A drone's folding arm is locked open by a hand lever beside its hinge. Datum: on the arm's axis at the body's corner; x outward, y toward the fold hinge, z along the pins.
- Body lug, 12 thick, with a 6 mm pivot pin at (18, −21.5). The body's flat side is at y = −15.
- Arm hook, 12 thick, holding a 6 mm catch pin at (43, −21.5) in the lever. Pull between the pins: 1 kN.
- Arm clamp lug, 12 thick, from x = 55 to 73.5, out to y = −23.5. Its 3 mm screw lies along z at (63, −19.5); head and nut stand out of the lug's two faces, and reach y = −22.7.
- A 7.5 mm spring at x = 7 pushes the lever away from the body with 33 N.
- A safety slide, 11.8 wide, lies along the lever from x = 70.5 to 101 and draws back 4 mm, guided by a 3 mm cross pin at (89, −22.5). Its outer 5 mm is a finger grip, 21 wide, from y = −24.7 toward the arm.
- The lever opens 16° and stops on the body.
- A cover edge lies at y = −31 near the root.
- Wet, gloved hands; 400 a year.

Everything that must fit inside the lever is 12 mm thick or less and lies in one line, so its shape is a channel, 12.4 mm wide, open toward the arm. I mill it from 6061 in three set-ups: outline and pin holes, back face, then the channel. It is anodised.

Around the two 6 mm pins the cheeks are 4.8 mm thick. The 1 kN pull gives 1,000 / (2 × 4.8 × 6) = 17 MPa of bearing. Past x = 49 there is no such load, so the lever narrows from 22 to 18 mm, and beyond the catch pin the cheeks drop to low ribs, which clear the clamp screw's head and nut, and over which the slide's grip passes. Two ears rise again to hold the slide's cross pin.

The back web is 2.5 mm thick, with a shallow seat that keeps the spring in place. The root's heel is cut to meet the body at 16°. At 106 mm long, the lever turns the spring's 33 N into about 4 N at the tip.

CAD program (CadQuery, mm):

```python
"""Lock lever."""

from math import cos, radians, sin
import cadquery as cq

SMALL_DOWEL_D = 3
DOWEL_GRIP = 0.02
SIDES = (1, -1)
NECK = 15  # from the arm's axis to the body's flat side
PIN_D = 6
LUG_H = 12
PIVOT = (18, -21.5)
CATCH_S = 43
LEVER_S, LEVER_H, LEVER_ROOT_H, LEVER_STEP, LEVER_GAP = (2, 108), 18, 22, 49, LUG_H + 0.4
LEVER_BACK, LEVER_WEB, LEVER_RIB, LEVER_FRONT = -29, -26.5, -25, -16.5
UNLOCK = 16
SPRING_S = 7
SPRING_SEAT = 0.8
SPRING_POCKET = 8
SAFETY_PIN = (89, -22.5)


def outline(corners):
    """A flat face from its corners: (x, y), or (x, y, radius) where one is rounded."""
    points = [c[:2] for c in corners]
    face = cq.Sketch().polygon(points + points[:1])
    for c in corners:
        if len(c) > 2 and c[2]:
            face = face.vertices(cq.selectors.NearestToPointSelector((c[0], c[1], 0))).fillet(c[2]).reset()
    return face


CATCH = (CATCH_S, PIVOT[1])
LEVER_PINS = [PIVOT, CATCH]
LEVER_RAMP = (LEVER_ROOT_H - LEVER_H) / 2

(start, end), (pin_s, pin_t) = LEVER_S, SAFETY_PIN
heel = PIVOT[1] + (-NECK - PIVOT[1] - (PIVOT[0] - start) * sin(radians(UNLOCK))) / cos(radians(UNLOCK))  # meets the body when open
ear = [(pin_s + 5, LEVER_RIB, 3.2), (pin_s + 3, pin_t + 4, 3), (pin_s - 3, pin_t + 4, 3), (pin_s - 9, LEVER_RIB, 6)]
side = [(start, LEVER_BACK, 2), (end - 7, LEVER_BACK, 10), (end, LEVER_BACK + 1.2), (end, LEVER_RIB, 1), *ear, (56, LEVER_RIB, 6), (CATCH_S + 5, LEVER_FRONT, 4),
        (PIVOT[0] - 3, LEVER_FRONT, 4), (PIVOT[0] - 9, heel - 0.5, 5.5), (start, heel)]
step = [(LEVER_STEP, LEVER_ROOT_H / 2), (LEVER_STEP + LEVER_RAMP, LEVER_H / 2), (end, LEVER_H / 2), (end, LEVER_ROOT_H / 2)]

lever = cq.Workplane("XY").placeSketch(outline(side)).extrude(LEVER_ROOT_H / 2, both=True)
for way in SIDES:
    lever = lever.cut(
        cq.Workplane("XZ").polyline([(s, way * z) for s, z in step]).close().extrude(-LEVER_BACK, both=True)
    )
lever = lever.cut(
    cq.Workplane("XY", origin=(0, LEVER_WEB, 0)).box(end + 5, 20, LEVER_GAP, centered=(False, False, True))
)
lever = lever.cut(
    cq.Workplane("XZ", origin=(SPRING_S, LEVER_WEB, 0)).circle(SPRING_POCKET / 2).extrude(SPRING_SEAT)
)
lever = (
    lever.copyWorkplane(cq.Workplane("XY", origin=(0, 0, LEVER_ROOT_H / 2)))
    .pushPoints(LEVER_PINS)
    .hole(PIN_D)
    .pushPoints([SAFETY_PIN])
    .hole(SMALL_DOWEL_D - DOWEL_GRIP)
)

result = lever
```
